At a printing station, fixtures on a belt must be steadied sideways and kept from rocking; one such part sits on each side. From the belt's middle, a fixture's foot reaches 30 mm and its overhanging wings reach 42 mm. The wings' undersides run 9.7 mm above the deck. Fixtures are 34 mm long, follow at 80 mm pitch and slide through at 250 mm/s. M4 threads under the deck lie 30 mm before and after the station's centre, 49 mm from the belt's middle. A sensor with a 4 mm barrel must see the foot at the centre, 4.5 mm above the deck. The print blade presses down with 40 N, at worst 80 N. We need 120 a year, for use near ink.

Side play of 0.05 mm fixes the guiding face at 30.05 mm from the belt's middle. The top belongs 0.05 mm under the wing, 9.65 mm above the deck, so that a fixture passes freely but lands on the rail as soon as the blade tips it. A rail of that full height can't ensure the gap: belt, deck and fixtures together vary by a few tenths of a millimetre, and a hard-anodised coat of 0.05 mm, which grows outward by half on top and underside, adds another 0.05 mm. So the rail is 0.5 mm lower, 9.15 mm, and shims under its whole width, nominally 0.45 mm, set the gap with a feeler at the lowest wing. A fixture whose wings ride higher tips by that much more before it lands.

The length is 90 mm. At each end the guiding face flares by 1.5 mm over 12 mm to catch the foot, which leaves 66 mm of straight guide for a 34 mm fixture. The next fixture is still outside. The top edges at the ends are bevelled by 1.5 mm for the wings.

The rail is 26 mm wide, so its two sunk M4 screws lie beyond the wings and can be tightened with a fixture in place, against a feeler.

A 4.1 mm cross hole takes the sensor, and an M3 thread from above takes its set screw. Milled 6061 holds these sizes, and hard anodising resists the sliding.

The part in OpenSCAD (millimetres):

```openscad
// Wing rail. The front one is the rear one turned round. Each is shimmed and set against a fixture with a feeler before its screws are drawn tight.

$fn = 96;
eps = 0.01;

CLEARANCE_M4 = 4.5;
HEAD_ROOM_M4 = 7.5;
PULLEY_R = 27.7;
BELT_W = 60;
BELT_T = 2;
CLEAT_T = 1;
FIXTURE_FOOT_H = 10;
DECK_TOP = 31;
WING_RAIL_L = 90;
WING_RAIL_W = 26;
WING_RAIL_PLAY = 0.05;
WING_RAIL_LEAD = [12, 1.5];
WING_RAIL_BEVEL = 1.5;
WING_RAIL_Y = BELT_W / 2 + WING_RAIL_PLAY;
WING_RAIL_H = PULLEY_R + BELT_T + CLEAT_T + FIXTURE_FOOT_H - DECK_TOP - WING_RAIL_PLAY;
WING_RAIL_SHIM = 0.5;  // room for shims under the rail; all heights are from the deck
WING_RAIL_SCREW_X = 30;
WING_RAIL_SCREW_Y = 49;
HOME_D = 4;
HOME_Z = 4.5;

// Goes down from the origin, which lies on the face that it opens.
module drill(d, depth) {
    translate([0, 0, -depth])
        cylinder(d = d, h = depth + eps);
}

module counterbore_m4(depth) {
    drill(CLEARANCE_M4, depth);
    drill(HEAD_ROOM_M4, 4 + 0.4);
}

module outline() {
    x = WING_RAIL_L / 2;
    run = WING_RAIL_LEAD[0];
    flare = WING_RAIL_LEAD[1];
    inner = WING_RAIL_Y;
    outer = WING_RAIL_Y + WING_RAIL_W;
    polygon([
        [run - x, inner], [x - run, inner], [x, inner + flare],
        [x, outer], [-x, outer], [-x, inner + flare]
    ]);
}

// The bevel along the top edge of the +x end.
module bevel() {
    x = WING_RAIL_L / 2;
    translate([0, WING_RAIL_Y + WING_RAIL_W + eps, 0])
        rotate([90, 0, 0])
            linear_extrude(WING_RAIL_W + 2 * eps)
                polygon([
                    [x + eps, WING_RAIL_H - WING_RAIL_BEVEL - eps],
                    [x + eps, WING_RAIL_H + eps],
                    [x - WING_RAIL_BEVEL - eps, WING_RAIL_H + eps]
                ]);
}

module rail() {
    difference() {
        translate([0, 0, WING_RAIL_SHIM])
            linear_extrude(WING_RAIL_H - WING_RAIL_SHIM)
                outline();

        for (end = [0, 1])
            mirror([end, 0, 0])
                bevel();

        for (x = [-WING_RAIL_SCREW_X, WING_RAIL_SCREW_X])
            translate([x, WING_RAIL_SCREW_Y, WING_RAIL_H])
                counterbore_m4(WING_RAIL_H);

        translate([0, WING_RAIL_Y, HOME_Z])
            rotate([90, 0, 0])
                drill(HOME_D + 0.1, WING_RAIL_W + eps);

        // tapped M3
        translate([0, WING_RAIL_SCREW_Y, WING_RAIL_H])
            drill(3, WING_RAIL_H);
    }
}

rail();
```
